Lid over a motor that stands upright in a well in a robot's turret. Origin on the motor's axis, z up from the milled pad round the well.
- Well 186 mm across; pad about 200 x 210 mm, with the corner at (-100, 105) cut off from (-100, 67) to (-15, 105); the turret's deck goes on there, 2 mm lower. A rubber gasket lies on the pad, 1.2 mm thick when squeezed.
- Threads in the pad: M10 at (-80, -80) and (80, 80).
- The motor's encoder, 78 mm across at its top, reaches z 6, and its leads bend away just beside it. Nothing may touch them.
- Fitters step on it: 1 kN.
- The gasket sticks after some years, and the lid must still come off without a crowbar.
- Nothing should stand proud at the two fixing points.
- Dust and oil mist. 200 needed each year.

A flat lid is quickest as a laser blank, here S235, 204 x 214 x 12 mm, which covers the pad with 2 mm to spare all round.

The encoder stands 4.8 mm above the lid's underside. Raising the whole lid would need a frame, so I mill a round recess, 164 mm across and 8.5 mm deep, and keep 3.7 mm clear. Its width gives the leads room to bend. The 3.5 mm left above carries a foot: 1 kN spread over the disc gives 0.75 × 1,000 / (π × 3.5²) = 19 MPa, and a heel in the middle about three times that.

Two countersunk M10 screws hold the lid flush at the given corners. The other two corners have M12 threads right through. Bolts turned down in them press on the turret, one of them through the gasket, and lift the lid evenly. The other, at (-80, 80), is meant for the deck, but its middle is only 3.7 mm off the pad's edge and its tip has a radius of 5 mm, so it catches 1.3 mm of that edge and can burr the gasket's seat. Its thread must move to (-82, 84), 8.2 mm off the edge. Twelve millimetres of plate gives those threads a full diameter of length.

The part in build123d (millimetres):

```python
"""Deck plate. Origin on the motor's axis, z up from the plate's underside, which lies 1.2 above the pad."""

import math
from functools import cache
from typing import NamedTuple
from build123d import *

PITCH = {3: 0.5, 4: 0.7, 5: 0.8, 6: 1, 8: 1.25, 10: 1.5, 12: 1.75, 16: 2, 20: 2.5}
TAP_DRILL = {3: 2.5, 4: 3.3, 5: 4.2, 6: 5, 8: 6.8, 10: 8.5, 12: 10.2, 16: 14, 20: 17.5}
CLEAR = {3: 3.4, 4: 4.5, 5: 5.5, 6: 6.6, 8: 9, 10: 11, 12: 13.5, 16: 17.5, 20: 22}
X, Y, Z = Vector(1, 0, 0), Vector(0, 1, 0), Vector(0, 0, 1)
CUT = Mode.SUBTRACT


class Holes(NamedTuple):
    """A set of like holes. Each place lies on the face, with its z pointing out of the metal."""
    places: list
    d: float
    depth: float
    tapped: bool = False
    blind: bool = False
    fine: float = 0  # the pitch of a fine thread


def facing(way, x=0, y=0, z=0):
    """The plane through a point that looks along a main axis."""
    return Plane((x, y, z), x_dir=Y if abs(way.X) else X, z_dir=way)


def spots(plane, points):
    return [plane.location * Pos(*point) for point in points]


def four(a, b):
    return [(a, b), (-a, b), (-a, -b), (a, -b)]


def clearance(places, size, depth):
    return Holes(places, CLEAR[size], depth)


def tapped(places, size, depth, blind=True):
    return Holes(places, size, depth, True, blind)


DECK_PLATE = (204, 214)
DECK_PLATE_T = 12
DECK_HOLE = 80
DECK_RECESS_R, DECK_RECESS = 82, 8.5
JACK_SPOTS = [(-DECK_HOLE, DECK_HOLE), (DECK_HOLE, -DECK_HOLE)]


def corners(points):
    """The edges of a closed outline. A third number rounds that corner, or chamfers it if negative."""
    ends = []
    for k, point in enumerate(points):
        here = Vector(*point[:2])
        back, on = ((Vector(*points[(k + step) % len(points)][:2]) - here).normalized() for step in (-1, 1))
        size, half = point[2] if len(point) > 2 else 0, math.radians(back.get_angle(on)) / 2
        leg = size / math.tan(half) if size > 0 else -size
        middle = here + (back + on).normalized() * (size / math.sin(half) - size) if size > 0 else None
        ends.append((here + back * leg, middle, here + on * leg))
    edges = []
    for (first, middle, last), following in zip(ends, ends[1:] + ends[:1]):
        if middle is not None:
            edges.append(Edge.make_three_point_arc(first, middle, last))
        elif first != last:
            edges.append(Edge.make_line(first, last))
        if (following[0] - last).length > 1e-6:
            edges.append(Edge.make_line(last, following[0]))
    return edges


def outline(points, plane=Plane.XY):
    face = Face(Wire(corners(points)))
    return plane * (face if face.normal_at().Z > 0 else -face)


def oblong(length, width, radius, plane=Plane.XY, at=(0, 0)):
    return outline([(at[0] + x, at[1] + y, radius) for x, y in four(length / 2, width / 2)], plane)


def disc(radius, plane=Plane.XY, at=(0, 0)):
    return plane * Face(Wire.make_circle(radius, Plane((*at, 0))))


def spun(points, plane=Plane.XY):
    """Section and axis for a revolve: (radius, height) points about the plane's normal."""
    return outline(points, Plane(plane.origin, x_dir=plane.x_dir, z_dir=-plane.y_dir)), Axis(plane.origin, plane.z_dir)


@cache
def drill_room(d, depth, is_tapped, blind):
    core, deep = (TAP_DRILL[d] / 2, depth + 3 * PITCH[d]) if is_tapped and blind else (d / 2, depth)
    floor = [(core, -depth)] * (core < d / 2) + [(core, -deep)] * (deep > depth) + [(0, -deep - 0.6 * core * blind)]
    with BuildPart() as room:
        revolve(*spun([(0, 0), (d / 2, 0), (d / 2, -depth), *floor]))
    return room.part


def drill(*sets):
    """Cuts sets of holes in the piece that is being built."""
    for holes in sets:
        room = drill_room(holes.d, holes.depth, holes.tapped, holes.blind)
        with Locations(*holes.places):
            add(room, mode=CUT)


DECK_TOP = facing(Z, z=DECK_PLATE_T)
DECK_SCREWS = clearance(spots(DECK_TOP, [(-DECK_HOLE, -DECK_HOLE), (DECK_HOLE, DECK_HOLE)]), 10, DECK_PLATE_T)
DECK_SINK, JACK_TAPS = 22.4, tapped(spots(DECK_TOP, JACK_SPOTS), 12, DECK_PLATE_T, False)

with BuildPart() as plate:
    extrude(oblong(*DECK_PLATE, 16), DECK_PLATE_T)
    extrude(disc(DECK_RECESS_R), DECK_RECESS, mode=CUT)  # room for the encoder
    with Locations(*DECK_SCREWS.places):
        CounterSinkHole(DECK_SCREWS.d / 2, DECK_SINK / 2, DECK_PLATE_T, 90)
    drill(JACK_TAPS)

result = plate.part
```
